- Last gear of a toy car's gearbox, fixed on the steel axle that drives the wheel.
- Datum: axle centre; z outward from the motor's mounting face.
- Axle: stub of 3.5 mm, knurled under the gear to 3.6 mm over the crests, growing to 4 mm on a 45° shoulder that ends at z 14.5. The gear is pushed on from the inner end by hand press.
- Driven by a 10-tooth PA6 pinion, module 0.5, shifted +0.3, 11.05 mm away, z 9.3 to 14.5, with a collar at its foot up to z 9.6; 3.4:1.
- Keep clear of the motor shaft, 7.3 mm off centre, ending at z 9.5; of the first gear, whose pinion ends under the rim at z 9.5 and whose stem runs on up to z 14.5 with its nearest face 9.2 mm off centre; of two posts and the case's side wall, whose nearest faces are 9.3 mm off centre; and of the case's roof at z 14.6.
- Torque 0.062 N m driving; an estimated 0.8 N m when the car hits a wall.
- Five a car, so 1,000,000 a year.

The crash sets the size: 0.8 N m at the 8.5 mm pitch radius is 94 N on the teeth. The room allows a face of 4.3 mm, from z 10 to 14.3, which clears the motor shaft by 0.5 mm, and I use all of it. The tooth roots are rounded to 0.3 mm. Even so this mesh is near its limit and has to be tested.

The ratio gives 34 teeth. Their tips reach 8.9 mm, inside the posts and 0.3 mm from the first gear's stem, which is the nearest. Acetal runs against the PA6 pinion, and both faces are hollowed to a 1.4 mm web so that the thick rim and hub shrink evenly.

The bore is 3.42 mm, a press fit on the knurled stub, and a 45° chamfer at its outer end seats on the axle's shoulder. That sets the gear's place without a gauge. The hub stands up to z 14.5, 0.1 mm from the case, and keeps the rim off it.

The part in build123d (millimetres):

```python
"""Output gear."""

import math
from build123d import *

def tan(degrees):
    return math.tan(math.radians(degrees))


def polar(radius, degrees):
    return radius * math.cos(math.radians(degrees)), radius * math.sin(math.radians(degrees))


DRAFT = 1
FIT = 0.1
MODULE = 0.5
WHEEL_TEETH = 34
SHIFT = 0.3
WHEEL_ADDENDUM = 1.1
WHEEL_ROOT_R = 0.3
GEAR_TO = 14.5
GEAR_WEB = 1.4
OUTPUT_FACE = 4.3
OUTPUT_Z = 10
PRESS = 0.08
CASE_Z = GEAR_TO + FIT
AXLE_D = 4
STUB_D = 3.5


def peg(at, d, tip, root, draft=DRAFT):
    """A boss or hole of diameter d at z = tip, growing by the draft toward z = root."""
    plane, high = Plane((*at, tip), z_dir=(0, 0, root - tip)), abs(root - tip)
    return Solid.make_cone(d / 2, d / 2 + high * tan(draft), high, plane) if draft else Solid.make_cylinder(d / 2, high, plane)


def turned(profile):
    """The outline (radius, z) revolved about z."""
    return Solid.revolve(Face(Wire.make_polygon([(r, 0, z) for r, z in profile])), 360, Axis.Z)


def teeth(module, count, shift=0.0, addendum=1.0, thinner=0.02, dedendum=1.25):
    """The outline of an involute gear with a tooth on +x."""
    pitch = module * count / 2
    base, root, tip = polar(pitch, 20)[0], pitch + module * (shift - dedendum), pitch + module * (shift + addendum)
    involute = lambda r: (lambda a: math.tan(a) - a)(math.acos(min(base / r, 1)))
    half = lambda r: math.degrees((module * (math.pi / 2 + 2 * shift * tan(20)) - thinner) / 2 / pitch + involute(pitch) - involute(r))
    radii = [root + (tip - root) * k / 4 for k in range(5)]
    edges = []
    for k in range(count):
        mid, step = 360 * k / count, 360 / count
        rising, falling = [polar(r, mid - half(r)) for r in radii], [polar(r, mid + half(r)) for r in radii[::-1]]
        edges += [Edge.make_spline([Vector(p) for p in rising]), Edge.make_three_point_arc(rising[-1], polar(tip, mid), falling[0]),
                  Edge.make_spline([Vector(p) for p in falling]), Edge.make_three_point_arc(falling[-1], polar(root, mid + step / 2), polar(root, mid + step - half(root)))]
    return Face(Wire(edges))


def spur(module, count, z, face, shift=0.0, addendum=1.0, thinner=0.02, dedendum=1.25, root_r=0.0):
    section = teeth(module, count, shift, addendum, thinner, dedendum)
    if root_r:
        section = section.fillet_2d(root_r, [v for v in section.vertices() if math.hypot(v.X, v.Y) < module * count / 2])
    return Solid.extrude(section.moved(Pos(Z=z)), (0, 0, face))


def gear_wheel(count, z, width, hub_r):
    """A wheel of the gearbox, cored from both faces down to a web."""
    rim, deep = MODULE * count / 2 - 2, (width - GEAR_WEB) / 2
    with BuildPart() as wheel:
        add(spur(MODULE, count, z, width, -SHIFT, WHEEL_ADDENDUM, root_r=WHEEL_ROOT_R))
        for face, way in ((z, 1), (z + width, -1)):
            add(turned([(hub_r, face), (rim, face), (rim - 0.2, face + way * deep), (hub_r + 0.2, face + way * deep)]), mode=Mode.SUBTRACT)
    return wheel.part


with BuildPart() as gear:
    add(gear_wheel(WHEEL_TEETH, OUTPUT_Z, OUTPUT_FACE, 4))
    add(peg((0, 0), 7.4, OUTPUT_Z, GEAR_TO, 0))
    add([peg((0, 0), STUB_D - PRESS, 0, CASE_Z, 0), peg((0, 0), STUB_D - PRESS, GEAR_TO - (AXLE_D - STUB_D + PRESS) / 2, GEAR_TO, 45)], mode=Mode.SUBTRACT)

result = gear.part
```
